- Base of a robot's four-cell battery pack, built and tested outside the robot. 100 a year.
- Datum: middle of the underside; x forward.
- Cells: 32.2 x 70.5 mm, 142 g each, upright at (±16.5, ±16.5), standing 2 mm up.
- Two joining strips, 12 x 0.3 mm, run along x under the cells at y = ±16.5 and end at x = 45.5, where leads are soldered. They slide in from the front and are spot-welded from below.
- Two top strips end at x = 45.5 too, at height 72.5.
- Upper frame: rests at height 70, held by a central M3 screw.
- Robot's floor: pocket 75 mm square, 4.5 deep, running on forward to x = 48.5, 64 wide. Pegs 4 mm across, 1.5 high, at (6.5, 6.5) and (-6.5, -6.5); M3 screw up the centre.
- Protection board: 48 x 47 x 1.6 mm, no screw holes, at the front; its leads need a grip, and a thermistor lead passes in to the cells.

Four round cells leave a gap of 14.5 mm in the middle. A 10 mm column uses it, with an M3 insert at each end: one screw holds the upper frame, the other the whole pack.

I print the frame flat in PLA, column upward. Its plate is 71 mm square and 4.5 mm thick, level with the robot's floor. Sockets 2.5 mm deep hold the cells, with channels below for the strips and 10 mm holes for the welding electrodes.

The board has no screw holes, so a wall 2.2 mm thick stands at the front, 0.7 mm clear of the cells. A bevelled ledge carries the board, which is bedded in silicone, and a comb above grips the leads. A 3 mm hole lets the thermistor's lead in.

The strips' ends need care, since they are live. The lower ones pass through slots in the wall into troughs that reach 2 mm beyond them. The upper ones lie on shelves, which carry them but don't guard them: they are 21 mm apart, and no fuse stands between them and the cells, so if they were left bare, a dropped tool could short the whole pack. All four ends are therefore covered with silicone as soon as the strips are welded, and it cures before the pack is tested or handled. I choose a neutral-cure grade, since the acid from the common kind corrodes strips and solder. It fills the troughs to their rims and lies 2 mm thick over the tops, edges and tips of the upper ends. So it reaches no further forward than the troughs, and it stays in front of the wall, clear of the upper frame. Slots, shelves and ledge are bevelled so that they print without support.

The part in CadQuery (millimetres):

```python
"""Lower cell frame."""

import cadquery as cq

SLIP = 0.2  # gap a side between printed pieces
M3_INSERT_D = 4
INSERT_HOLE = 8.5  # depth of the hole for a long insert
DOWEL_D = 4
CELL_L = 70.5
CELL_PITCH = 33
FRAME_L, FRAME_T, FRAME_RIM, FRAME_RING_D = 71, 4.5, 2.75, 35
CELL_SOCKET_D, CELL_SOCKET_DEPTH = 32.7, 2.5
FRAME_FLOOR = FRAME_T - CELL_SOCKET_DEPTH
COLUMN_D = 10
COLUMN_TOP = FRAME_FLOOR + CELL_L - CELL_SOCKET_DEPTH
PACK_DOWELS = [(6.5, 6.5), (-6.5, -6.5)]
STRIP_W = 12
STRIP_CHANNEL = 0.5
CHANNEL_FLOOR, STRIP_WAY, STRIP_SLOT, STRIP_SLOT_BEVEL = FRAME_FLOOR - STRIP_CHANNEL, STRIP_W + 1, 3.5, 2.5
TAIL_L = 10
TAIL_GUARD = 2
TAIL_X = FRAME_L / 2 + TAIL_L
WELD_HOLE = 10  # lets the electrodes reach the lower links
POWER_LEAD_D, TAP_LEAD_D = 2.4, 1  # AWG 16 and 26
PACK_WALL_W, PACK_WALL_T, SHELF_T = 62, 2.2, 2
BMS_T = 1.6
BMS_Z = 7
THERMISTOR_Z, THERMISTOR_HOLE = 58, 3
COMB_T, COMB_H, COMB_LEAD = 5, 4, 3  # grips the leads above the board's pads
COMB_SLOTS = {"top tap": (-7.5, TAP_LEAD_D), "plus tap": (7.5, TAP_LEAD_D), "pack minus": (27, POWER_LEAD_D)}  # place and width


def corners(length, width):
    return [(sx * length / 2, sy * width / 2) for sx in (1, -1) for sy in (1, -1)]


CELLS = corners(CELL_PITCH, CELL_PITCH)


def cell_frame():
    """What both frames share: sockets, channels for the strips and the openings between the cells."""
    web = (
        cq.Sketch()
        .rect(FRAME_L, FRAME_L)
        .rect(FRAME_L - 2 * FRAME_RIM, FRAME_L - 2 * FRAME_RIM, mode="s")
        .rect(CELL_PITCH, CELL_PITCH)
        .push(CELLS)
        .circle(FRAME_RING_D / 2)
        .reset()
        .clean()
    )
    inside = FRAME_L / 2 - 1
    frame = (
        cq.Workplane("XY")
        .placeSketch(web)
        .extrude(FRAME_T)
        .edges("|Z")
        .edges(cq.selectors.BoxSelector((-inside, -inside, -1), (inside, inside, FRAME_T + 1)))
        .fillet(0.3)
    )
    sockets = cq.Workplane("XY", origin=(0, 0, FRAME_FLOOR)).pushPoints(CELLS).circle(CELL_SOCKET_D / 2).extrude(FRAME_T)
    channel = cq.Workplane("XY", origin=(0, 0, CHANNEL_FLOOR))
    ring = (
        channel.rect(CELL_PITCH + STRIP_WAY, CELL_PITCH + STRIP_WAY)
        .rect(CELL_PITCH - STRIP_WAY, CELL_PITCH - STRIP_WAY)
        .extrude(FRAME_T)
    )
    # out through the front, for the tails
    mouths = (
        cq.Workplane("XY", origin=(0, 0, CHANNEL_FLOOR))
        .pushPoints(CELLS[:2])
        .box(CELL_PITCH, STRIP_WAY, FRAME_T, centered=(False, True, False))
    )
    return frame.cut(sockets).cut(ring).cut(mouths)


frame = (
    cell_frame()
    .union(cq.Workplane("XY").circle(COLUMN_D / 2).extrude(COLUMN_TOP))
    .cut(cq.Workplane("XY").circle(M3_INSERT_D / 2).extrude(INSERT_HOLE))
    .cut(cq.Workplane("XY", origin=(0, 0, COLUMN_TOP)).circle(M3_INSERT_D / 2).extrude(-INSERT_HOLE))
    .cut(cq.Workplane("XY").pushPoints(PACK_DOWELS).circle(DOWEL_D / 2 + SLIP).extrude(FRAME_T))
    .cut(cq.Workplane("XY").pushPoints(CELLS).circle(WELD_HOLE / 2).extrude(FRAME_T))
)

# Wall for the protection board, with a ledge under it and a comb for the leads above it
face, comb = FRAME_L / 2, COLUMN_TOP - COMB_H
wall = (
    cq.Workplane("XZ")
    .polyline([
        (face - PACK_WALL_T, 0), (face, 0), (face, BMS_Z - BMS_T), (face + BMS_T, BMS_Z), (face, BMS_Z), (face, comb - COMB_T), (face + COMB_T, comb),
        (face + COMB_T, COLUMN_TOP), (face - PACK_WALL_T, COLUMN_TOP),
    ])
    .close()
    .extrude(PACK_WALL_W / 2, both=True)
)
frame = frame.union(wall)
for y, width in COMB_SLOTS.values():
    frame = frame.cut(
        cq.Workplane("XY", origin=(face + COMB_LEAD - width / 2, y, comb - COMB_T))
        .box(COMB_T, width, COMB_H + COMB_T, centered=(False, True, False))
    )
frame = frame.cut(cq.Workplane("YZ", origin=(face, 0, THERMISTOR_Z)).circle(THERMISTOR_HOLE / 2).extrude(-PACK_WALL_T))

# The links' tails pass through the wall's foot into troughs in an apron; the terminals' tails lie on shelves
# Neutral-cure silicone, not drawn, covers all four tails once they are welded
frame = frame.union(
    cq.Workplane("XY", origin=(face, 0, 0)).box(TAIL_L + TAIL_GUARD, PACK_WALL_W, FRAME_T, centered=(False, True, False))
)
shelf = FRAME_FLOOR + CELL_L - SLIP
for _, y in CELLS[:2]:
    trough = (
        cq.Workplane("XY", origin=(face, y, CHANNEL_FLOOR))
        .box(TAIL_L + TAIL_GUARD, STRIP_WAY, FRAME_T - CHANNEL_FLOOR, centered=(False, True, False))
    )
    slot = (
        cq.Workplane("YZ", origin=(face, y, CHANNEL_FLOOR))
        .polyline([
            (-STRIP_WAY / 2, 0), (STRIP_WAY / 2, 0),
            (STRIP_WAY / 2, STRIP_SLOT - STRIP_SLOT_BEVEL), (STRIP_WAY / 2 - STRIP_SLOT_BEVEL, STRIP_SLOT),
            (-STRIP_WAY / 2 + STRIP_SLOT_BEVEL, STRIP_SLOT), (-STRIP_WAY / 2, STRIP_SLOT - STRIP_SLOT_BEVEL),
        ])
        .close()
        .extrude(-PACK_WALL_T)
    )
    tail_shelf = (
        cq.Workplane("XZ", origin=(0, y, 0))
        .polyline([
            (face, shelf - SHELF_T - TAIL_L), (TAIL_X, shelf - SHELF_T), (TAIL_X, shelf),
            (face + SLIP, shelf), (face + SLIP, COLUMN_TOP), (face, COLUMN_TOP),
        ])
        .close()
        .extrude(STRIP_W / 2, both=True)
    )
    frame = frame.cut(trough).cut(slot).union(tail_shelf)

result = frame
```
